In an electric cylinder whose motor lies beside its screw, this part encloses the belt drive and passes the whole leg force, up to about 5 kN either way, from the tail joint to a 152 x 80 mm motor plate. Measured from the screw's axis and the plate's face, the motor's axis is at x = 80 mm and shifts 2 mm each way, the largest pulley is 40 mm across, the screw ends 29 mm below the plate, and the plate offers M6 threads at (±12, ±32), M5 threads at (80, ±31) and 4 mm dowels standing out 6 mm at (32, ±32). The tail joint's 44 x 80 mm foot has a 15.9 mm pilot 3 mm high, the same M6 pattern and a hole for a 4 mm dowel at (0, 32); a cable clamp needs an M4 thread at (70, 0), the leg can spare 45 mm of length, and 360 are needed a year.

The force should go straight past the belt, not through a thin floor. The belt room is therefore a slot 46 mm wide, which leaves side walls 17 mm thick, and the M6 screws run through those walls into the plate. Under the foot these side walls offer more than 1300 mm², so a push of 5 kN is under 4 MPa.

The room gives the 40 mm pulley 3 mm all round, or 1 mm at the end when the motor is fully shifted. It is 31 mm deep, 2 mm clear of the screw's end. A 7 mm floor takes the clamp's thread and the foot's pilot seat, and brings the height to 38 mm.

Milling from 6061-T6 suits 360 a year, where a casting would need its own tooling and would still be machined on both faces. The belt room and plate-side holes are cut from the open side, the counterbores and foot seats from the other. The outline follows the plate's.

CAD program (CadQuery, mm):

```python
"""Belt box. Its z axis is the screw's; the tail joint's foot sits at z = 0, and the open side meets the motor plate at z = 38."""

import cadquery as cq

PILOT_D = 16
PILOT_H = 3
TAIL_DOWEL = (0, 32)
LEAD_IN = 0.5
TAIL_HOLES = [(x, y) for x in (-12, 12) for y in (-32, 32)]
BOX_H = 38
BARREL = 64
MOTOR = 80
MOTOR_X = 80
BOX_L, BOX_W, BOX_R = BARREL / 2 + MOTOR_X + MOTOR / 2, 80, 3
BOX_MID = (BOX_L - BARREL) / 2
BELT_ROOM_W, BELT_ROOM_DEPTH = 46, 31
BOX_SCREWS, BOX_SINK_D, BOX_SINK = [(MOTOR_X, -31), (MOTOR_X, 31)], 10, 6
DOWELS, DOWEL_D, DOWEL_L, DOWEL_OUT = [(32, -32), (32, 32)], 4, 16, 6
DOWEL_HOLE, DOWEL_IN = DOWEL_D + 0.2, DOWEL_L - DOWEL_OUT
CLAMP_X = 70
CLEAR = {3: 3.4, 4: 4.5, 5: 5.5, 6: 6.6, 8: 9}
CENTRE = ((0, 0),)

box = (
    cq.Workplane("XY")
    .box(BOX_L, BOX_W, BOX_H, centered=(True, True, False))
    .edges("|Z")
    .fillet(BOX_R)
    .translate((BOX_MID, 0, 0))
)

# Belt room and dowel holes, from the open side
box = (
    box.copyWorkplane(cq.Workplane("XY", origin=(0, 0, BOX_H)))
    .pushPoints([(MOTOR_X / 2, 0)])
    .slot2D(MOTOR_X + BELT_ROOM_W, BELT_ROOM_W)
    .cutBlind(-BELT_ROOM_DEPTH)
    .pushPoints(DOWELS)
    .circle(DOWEL_HOLE / 2)
    .cutBlind(-(DOWEL_OUT + 2))
)

# Screw holes, tail dowel and pilot, from the foot
box = (
    box.copyWorkplane(cq.Workplane("XY"))
    .pushPoints(TAIL_HOLES)
    .circle(CLEAR[6] / 2)
    .cutBlind(BOX_H)
    .pushPoints(BOX_SCREWS)
    .circle(CLEAR[5] / 2)
    .cutBlind(BOX_H)
    .pushPoints(BOX_SCREWS)
    .circle(BOX_SINK_D / 2)
    .cutBlind(BOX_SINK)
    .pushPoints([(CLAMP_X, 0)])
    .circle(4 / 2)
    .cutBlind(BOX_H)
    .pushPoints([TAIL_DOWEL])
    .circle(DOWEL_D / 2)
    .cutBlind(DOWEL_IN + 2)
    .pushPoints(CENTRE)
    .circle(PILOT_D / 2)
    .cutBlind(PILOT_H + 0.5)
)

# Lead-ins: the dowel holes are the smallest circles on top, the pilot the largest below
box = box.faces(">Z").edges(cq.selectors.RadiusNthSelector(0)).chamfer(LEAD_IN)
box = box.faces("<Z").edges(cq.selectors.RadiusNthSelector(-1)).chamfer(LEAD_IN)

result = box
```
